Please design the metal piece that connects one solid wire to a circuit board without stripping it. A jack has eight, so 8,000,000 a year.

Heights are from the board's top. The wire is 22 to 24 AWG (copper 0.51 to 0.64 mm, insulation 0.9 to 1.2) and is driven straight down by a punch-down tool with up to 130 N. It comes to rest on a plastic floor 6.5 mm up. The piece stands square to the wire in a plastic pocket, which must hold it until it is soldered. The pocket is 2.8 x 0.7 mm at the board and narrows evenly to 2.63 x 0.53 at 9.5 mm, its top. The board is 1.0 thick with a 1.0 hole, and the solder must not take the blow.

It carries 1.5 A indoors for the life of the building. Our press tools can't cut a slot narrower than 0.8 of the strip's thickness.

A fork with a slot narrower than the copper cuts the insulation and keeps squeezing the wire. At 0.4 the slot bites into 0.51 copper as well as 0.64, and the press rule then sets the strip at 0.5. Phosphor bronze in spring temper keeps the squeeze; tin suits both copper and solder.

The arms spread by 0.05 to 0.12 each. An eye of 0.6 x 3.4 below the slot makes them longer and softer. Outside, the fork is 2.8 wide up to 3.5 mm, where the pocket has narrowed to 2.74 and grips it. Above that it tapers to 2.2, which leaves the arms about 0.2 a side to open at their tips. Where the wire rests, about 7.1 mm up, it leaves (2.68 - 2.43) / 2 = 0.12, which is just what 0.64 copper needs, with nothing to spare.

A V 1.4 wide leads the wire in. Shoulders on both sides of the tail stand on the board beside its hole: 130 / (2 x 0.9 x 0.5) = 144 MPa, which the laminate takes instead of the solder. The tail is pointed to find its hole.

CAD program (FreeCAD, mm):

```python
"""IDC. A flat fork; its shoulders at z = 0 stand on the board."""

import FreeCAD as App
import Part
from FreeCAD import Vector

TAIL_L = 1.4
IDC_T, IDC_W, IDC_TIP_W, IDC_H, IDC_WAIST, IDC_TAIL_W = 0.5, 2.8, 2.2, 9.3, 3.5, 0.6
IDC_SLOT, IDC_VEE_W, IDC_VEE_H, EYE_W, EYE_L, EYE_Z = 0.4, 1.4, 0.9, 0.6, 3.4, 4.2


def idc_outline():
    """Tail, shoulders, tapered arms and the V that leads the wire in."""
    half = [(IDC_TAIL_W / 4, -TAIL_L), (IDC_TAIL_W / 2, IDC_T - TAIL_L), (IDC_TAIL_W / 2, 0), (IDC_W / 2, 0), (IDC_W / 2, IDC_WAIST),
            (IDC_TIP_W / 2, IDC_H), (IDC_VEE_W / 2, IDC_H), (IDC_SLOT / 2, IDC_H - IDC_VEE_H)]
    return half + [(-x, z) for x, z in reversed(half)]


slot = Part.makeBox(IDC_SLOT, 2 * IDC_T, IDC_H - EYE_Z, Vector(-IDC_SLOT / 2, -IDC_T, EYE_Z))

r = EYE_W / 2
z_low = EYE_Z - EYE_L / 2 + r
z_high = EYE_Z + EYE_L / 2 - r
a, b = Vector(r, -IDC_T, z_low), Vector(r, -IDC_T, z_high)
c, d = Vector(-r, -IDC_T, z_high), Vector(-r, -IDC_T, z_low)
eye_wire = Part.Wire([
    Part.LineSegment(a, b).toShape(),
    Part.Arc(b, Vector(0, -IDC_T, z_high + r), c).toShape(),
    Part.LineSegment(c, d).toShape(),
    Part.Arc(d, Vector(0, -IDC_T, z_low - r), a).toShape(),
])
eye = Part.Face(eye_wire).extrude(Vector(0, 2 * IDC_T, 0))

points = [Vector(x, -IDC_T / 2, z) for x, z in idc_outline()]
fork = Part.Face(Part.makePolygon(points + points[:1])).extrude(Vector(0, IDC_T, 0))

result = fork.cut(slot).cut(eye)
Part.show(result)
```
